- Keeps the skins of a drone's tailplane in shape, between its middle and its tips. Four alike are used in each aircraft.
- Datum: the elevator's hinge, x forward, z up; the section is alike above and below.
- Outside shape: nose at x = 194, 25 mm thick at x = 114, 20 mm thick at the hinge. The skins are 1.1 mm thick.
- Spar: a 16 mm tube at x = 154.
- Leading edge: a 4 mm rod at x = 190.3.
- Rear web: 4 mm thick, its front face at x = 17.
- Cables run along the span near x = 64, and are drawn through with their plugs on.
- Load: about 27 N of air load, at a spacing of 96 mm.
- 160 a year.

With 27 N to carry, the rib is mainly a former with an edge to glue. Plywood 4 mm thick gives enough edge, weighs little, and 160 a year are quickly cut by laser with no other operation.

The outline lies 1.25 mm inside the tailplane's surface: the skin and 0.15 mm of glue. It stops 0.1 mm short of the rod in front and of the web behind, so each meets a square end.

The spar's hole is 16.2 mm. It leaves only about 1.4 mm of wood above and below, which is fragile until the tube is glued in and supports it. Farther aft a rounded window, 40 by 11 mm, passes cables and plugs and still leaves about 5 mm of wood to each skin. Being symmetrical, the rib fits either way up.

The model, in CadQuery:

```python
"""Tail outer rib.

The origin is on the elevator's hinge, in the middle of the rib's thickness: x forward, y up (the brief's z), z along the span.
"""

import math
import cadquery as cq

BOND = 0.15
FIT = 0.1
SKIN = 1.1
RIB_T = 4
NOSE_R = 10
SHROUD = 7
REAR_SPAR = 13
TAIL_ROW = (-1465, 0, -1545, 0, 12.5, -1659, 0)
TAIL_SPAR_X = -1505
TAIL_SPAR = (16, 1)
TAIL_CABLE_X = -1605
TAIL_ROD_D = 4
TAIL_ROD_BACK = 3.7


def contour(row, side):
    """One side of an aerofoil from its nose aft to the shroud ahead of the hinge."""
    nose_x, nose_z, crown_x, crown_z, half, hinge_x, hinge_z = row
    crown, hinge = crown_z + side * half, hinge_z + side * NOSE_R
    points = [
        cq.Vector(
            crown_x + (nose_x - crown_x) * math.cos(t),
            nose_z + (crown_z - nose_z) * math.sin(t) ** 2 + side * half * math.sin(t),
        )
        for t in (math.radians(10 * i) for i in range(10))
    ]
    end = 1 - SHROUD / (crown_x - hinge_x)
    points += [
        cq.Vector(crown_x + (hinge_x - crown_x) * w, crown + (hinge - crown) * w**1.8)
        for w in (end * i / 8 for i in range(1, 9))
    ]
    return points


def inset(points, side, depth):
    """The contour moved inward."""
    moved = [points[0] - cq.Vector(depth, 0, 0)]
    for i in range(1, len(points)):
        along = (points[min(i + 1, len(points) - 1)] - points[i - 1]).normalized()
        inward = cq.Vector(-along.y, along.x) * side
        moved.append(points[i] + inward * depth)
    return moved


def outline(row, depth=0):
    """A whole aerofoil, from its lower rear end round the nose to its upper rear end."""
    lower, upper = (inset(contour(row, side), side, depth) for side in (-1, 1))
    return lower[:0:-1] + upper


# About the elevator's hinge
hinge_x = TAIL_ROW[5]
points = [(p.x - hinge_x, p.y) for p in outline(TAIL_ROW, SKIN + BOND)]
rear = REAR_SPAR + RIB_T + FIT
front = TAIL_ROW[0] - hinge_x - TAIL_ROD_BACK - TAIL_ROD_D / 2 - FIT

# The rib's outline, cut square at its rear and behind the nose rod
rib = (
    cq.Workplane("XY", origin=(0, 0, -RIB_T / 2))
    .spline(points, parameters=[float(i) for i in range(len(points))])
    .close()
    .extrude(RIB_T)
    .intersect(
        cq.Workplane("XY", origin=(rear, 0, 0)).box(
            front - rear, 40, 2 * RIB_T, centered=(False, True, True)
        )
    )
)

spar_hole = (
    cq.Workplane("XY", origin=(TAIL_SPAR_X - hinge_x, 0, -RIB_T))
    .circle(TAIL_SPAR[0] / 2 + FIT)
    .extrude(2 * RIB_T)
)

cable_window = (
    cq.Workplane("XY", origin=(TAIL_CABLE_X - hinge_x, 0, 0))
    .box(40, 11, 2 * RIB_T)
    .edges("|Z")
    .fillet(5)
)

result = rib.cut(spar_hole).cut(cable_window)
```
